- The outer half of a mannequin's right thigh. It swings out 6° about the knee to make the thigh fuller. The outside follows the given body surface.
- Datum: the knee pivot; x outward, z up.
- It rides on a lever 6 mm thick. The lever's tongue is 24 mm high, has corners rounded to 2 mm and ends at x = 39, z = 166, with an M3 thread in its end. Lower down, the lever has a straight edge at x = 10, from z = -10 to 100.
- Neighbours: the inner thigh, with the parting line from (-43, 270) to (-26, -70); the hip shells above z = 262; the calf below a cut that rises 22° to the back and passes z = -44 at 27 mm behind the lever's middle plane.
- Load: trousers press inward with 35 N at the top rim, or anywhere lower.
- Removable from outside with one screw.
- 30 a year.

A thin shell on one screw would fold in under tight trousers, so the lever has to support it in more than one place.

A socket 12 mm deep fits over the tongue with 0.2 mm of play. Pressed at the top rim, 92 mm above the screw, the panel tips about the upper end of the tongue's flat, 10 mm above the screw, and loads the screw with 35 x 82/10 = 287 N. That is 20 MPa under its head, which PA12 bears. A rib above the socket ties it to the skin up toward the rim. A second rib, lower down, stands 0.2 mm off the lever's straight edge and takes pressure on the lower thigh. Both ribs are 6 mm thick and lie in the lever's plane.

The wall is 3 mm. The edge stays 4 mm back from the parting line with the inner thigh, and 2 mm from the knee cut.

Sintering makes socket, ribs and sunk screw well in one piece, with no tooling for 30 a year.

The model, in build123d:

```python
"""Outer thigh panel. Its lower rib bears on the lever's edge; the upper one braces the socket.
It lies where it does on the whole mannequin: the knee pivot is at x = -95, z = 690, outward is -x and the back is +y."""

import math
from bisect import bisect
from functools import cache
from build123d import *

WALL = 3
CHEST = ((1430, -138, 138, -104, 95, 2.3), (1460, -151, 151, -106, 99, 2.4), (1500, -162, 162, -108, 104, 2.45), (1540, -169, 169, -108, 109, 2.5),
         (1580, -183, 183, -104, 111, 2.5), (1620, -191, 191, -94, 109, 2.45), (1655, -190, 190, -79, 100, 2.35), (1678, -181, 181, -67, 91, 2.2),
         (1690, -166, 166, -61, 85, 2.1), (1711, -112, 112, -52, 75, 2), (1731, -69, 69, -45, 67, 2), (1745, -57, 57, -42, 63, 2))
LEG = ((308, 45, 89, 8, 60, 2.1), (390, 36, 101, 1, 71, 2.1), (479, 30, 111, -8, 85, 2.1), (545, 30, 116, -16, 87, 2.1), (613, 38, 117, -26, 70, 2.1), (658, 46, 116, -35, 56, 2.1),
       (702, 47, 120, -43, 53, 2.1), (790, 40, 137, -60, 64, 2.1), (875, 32, 155, -73, 79, 2.1), (948, 23, 168, -78, 89, 2.1))
BUST_X, BUST_Z, BUST_RISE = 88, 1494, 44  # the crown of each breast, and how far it stands off the ribs
BUST_WIDE, BUST_ABOVE, BUST_BELOW = 52, 66, 44  # how far its swell spreads
RING_POINTS, RING_STEP = 56, 22
FAR = 400  # past every panel
SEAM = 8
THIGH_SEAM = ((52, 960), (69, 620))  # x, z
KNEE_Y, KNEE_Z, KNEE_SLOPE, KNEE_GAP = 14, 646, 22, 4
SOCKET_PLAY, SOCKET_WALL, SOCKET_FLOOR = 0.2, 3, 3
RIB_T, RIB_INSET = 6, 8  # the ribs' thickness, and the least that they stay below the top rim
THIGH_SOCKET = 12
THIGH_RIB_END = (161, 935)  # x, z: where the rib above the outer socket runs out
SCREW_WELL = 7  # the sunk screw holes in the faces
THIGH_SCREW_Z = 856
CLEAR = {3: 3.4, 4: 4.5, 5: 5.5, 6: 6.6, 8: 9}
AXLE_L = 16
PLATE = 6
THIGH_TONGUE_W = 24
THIGH_PIVOT = (95, 690)
THIGH_TIP = 134
LEVER_HALF, LEVER_SHANK = 10, 100  # the lever's straight part above the knee
SPACER_L = 9.6


def polar(radius, angle):
    return radius * math.cos(math.radians(angle)), radius * math.sin(math.radians(angle))


def row_at(rows, z):
    """The row at any height, on curves that pass through the given rows and never overshoot them."""
    rows = [r if len(r) > 6 else (*r, (r[1] + r[2]) / 2) for r in rows]
    rates = [[(v - u) / (b[0] - a[0]) for u, v in zip(a, b)] for a, b in zip(rows, rows[1:])]
    slopes = [rates[0], *([2 * p * q / (p + q) if p * q > 0 else 0 for p, q in zip(a, b)] for a, b in zip(rates, rates[1:])), rates[-1]]
    k = min(max(bisect([r[0] for r in rows], z) - 1, 0), len(rows) - 2)
    h = rows[k + 1][0] - rows[k][0]
    t = (z - rows[k][0]) / h
    return [(1 + 2 * t) * (1 - t) ** 2 * a + t * (1 - t) ** 2 * h * p + t * t * (3 - 2 * t) * b + t * t * (t - 1) * h * q for a, b, p, q in zip(rows[k], rows[k + 1], slopes[k], slopes[k + 1])]


def ring(rows, z):
    """Points round the skin at one height, starting on the -x side."""
    _, x0, x1, y0, y1, n, mid = row_at(rows, z)
    points = []
    for k in range(RING_POINTS):
        c, s = polar(1, 180 + 360 * k / RING_POINTS)
        r = (abs(c) ** n + abs(s) ** n) ** (-1 / n)
        x, y = mid + r * c * ((x1 - x0) / 2 + ((x0 + x1) / 2 - mid) * c * r), (y0 + y1) / 2 + r * s * (y1 - y0) / 2
        if rows is CHEST and s < 0:
            spread = ((abs(x) - BUST_X) / BUST_WIDE) ** 2 + ((z - BUST_Z) / (BUST_ABOVE if z > BUST_Z else BUST_BELOW)) ** 2
            y -= BUST_RISE * math.exp(-spread) * min(1, 2 * s * s + abs(s))
        points.append(Vector(x, y, z))
    return points


@cache
def skin(rows, wall=0, low=None, high=None):
    """The solid inside the skin, or inside a wall of that thickness. A wall's room runs 1 past the ends that aren't given."""
    low, high = low or rows[0][0] - bool(wall), high or rows[-1][0] + bool(wall)
    heights = [low + (high - low) * k / 200 for k in range(201)]
    run, sizes = [0], [row_at(rows, z)[:5] for z in heights]
    for a, b in zip(sizes, sizes[1:]):
        run.append(run[-1] + math.hypot(b[0] - a[0], max(abs(b[i] - a[i]) for i in (2, 3, 4))))
    count, sections = max(8, round(run[-1] / RING_STEP)), []
    for k in range(count + 1):
        z = heights[min(bisect(run, run[-1] * k / count - 1e-6), 200)]
        points, above = ring(rows, z), ring(rows, z + 0.1)
        if wall:
            outward = [(points[(i + 1) % RING_POINTS] - points[i - 1]).cross(Vector(0, 0, 1)).normalized() for i in range(RING_POINTS)]
            points = [p - way * wall * math.hypot(1, (q - p).dot(way) / 0.1) for p, q, way in zip(points, above, outward)]
        sections.append(Wire([Edge.make_spline(points, periodic=True, parameters=list(range(RING_POINTS + 1)))]))
    return Solid.make_loft(sections)


def block(x0=-FAR, x1=FAR, y0=-FAR, y1=FAR, z0=0, z1=2100):
    return Solid.make_box(x1 - x0, y1 - y0, z1 - z0, Plane((x0, y0, z0)))


def mirrored(part):
    with BuildPart() as other:
        mirror(part, about=Plane.YZ)
    return other.part


def bar(frame, x0, x1, y0, y1, z0, z1):
    return block(x0, x1, min(y0, y1), max(y0, y1), z0, z1).moved(frame)


def rod(frame, d, z0, z1):
    return Solid.make_cylinder(d / 2, z1 - z0, Plane.XY.offset(z0)).moved(frame)


def frame_at(at, z, x=None):
    return Location(Plane(at, x_dir=x, z_dir=z))


LEVER_Z = (SPACER_L + AXLE_L) / 2


def socket(rows, tip, width, depth, screw=True, slit=False):
    """A boss from the skin in to a tongue that ends at tip, and what is cut from it: the pocket, the sunk screw, and a slit, which this panel does without."""
    w, t, wall, axis = width / 2 + SOCKET_PLAY, PLATE / 2 + SOCKET_PLAY, SOCKET_WALL, tip * Rot(0, 90, 0)
    boss = skin(rows, WALL / 2) & bar(tip, -depth, 70, -w - wall, w + wall, -t - wall, t + wall)
    with BuildPart() as pocket:
        with BuildSketch(Plane.YZ.offset(-depth)):
            Rectangle(2 * w + 1.2, 2 * t + 1.2)
        with BuildSketch(Plane.YZ.offset(1 - depth)):
            Rectangle(2 * w, 2 * t)
        loft()  # lead-in
        add(block(-depth, 0, -w, w, -t, t))
    return boss, [pocket.part.moved(tip), *(screw_well(axis, 3) if screw else []), *([bar(tip, -depth, -7, -2, 2, -t - wall, 0)] if slit else [])]


def rib(rows, start, end, outward):
    """A rib from the skin in to the line between two points."""
    run = Vector(end) - Vector(start)
    return skin(rows, WALL / 2) & bar(frame_at(start, run.cross(Vector(outward)), run), 0, run.length, 0, 70, -RIB_T / 2, RIB_T / 2)


def screw_well(face, d, floor=SOCKET_FLOOR):
    """A clearance hole through the floor that bears on face, and the well that hides the head."""
    return [rod(face, CLEAR[d], -1, floor + 1), rod(face, SCREW_WELL + d - 3, floor, 110)]


def panel(rows, within, less=(), bosses=(), room=None):
    """The wall of a figure's skin inside one body and outside others, with its bosses."""
    with BuildPart() as shell:
        add(skin(rows))
        add(within, mode=Mode.INTERSECT)
        for cutter in (*less, room or skin(rows, WALL)):
            add(cutter, mode=Mode.SUBTRACT)
        for boss, holes in bosses:
            add(boss)
            add(holes, mode=Mode.SUBTRACT)
    return shell.part


def beyond_knee(sign):
    cut = Pos(0, KNEE_Y, KNEE_Z) * Rot(KNEE_SLOPE + 90 - 90 * sign, 0, 0)
    return bar(cut, -FAR, FAR, -2 * FAR, 2 * FAR, KNEE_GAP / 2, 2 * FAR)


def thigh_panel(sign, mount, y, edges):
    """Drawn on the left leg, outside (1) or inside (-1) of the seam, and mirrored. Upright ribs at y reach in to the edges, which are pairs of (x, z)."""
    (x0, z0), (x1, z1), (boss, holes) = *THIGH_SEAM, mount
    ribs = [rib(LEG, *((x + sign * SOCKET_PLAY, y, z) for x, z in edge), (sign, 0, 0)) & block(z1=LEG[-1][0] - RIB_INSET) for edge in edges]
    seam = frame_at((x0, 0, z0), (sign * (z0 - z1), 0, sign * (x1 - x0)), (0, 1, 0))
    return mirrored(panel(LEG, beyond_knee(1) & bar(seam, -FAR, FAR, -FAR, FAR, SEAM / 2, FAR), bosses=[([boss, *ribs], holes)]))


x, z = THIGH_PIVOT[0] + LEVER_HALF, THIGH_PIVOT[1]
edges = [((x, z - LEVER_HALF), (x, z + LEVER_SHANK)), ((THIGH_TIP - THIGH_SOCKET, THIGH_SCREW_Z + THIGH_TONGUE_W / 2), THIGH_RIB_END)]

result = thigh_panel(1, socket(LEG, frame_at((THIGH_TIP, -LEVER_Z, THIGH_SCREW_Z), (0, 1, 0), (1, 0, 0)), THIGH_TONGUE_W, THIGH_SOCKET), -LEVER_Z, edges)
```
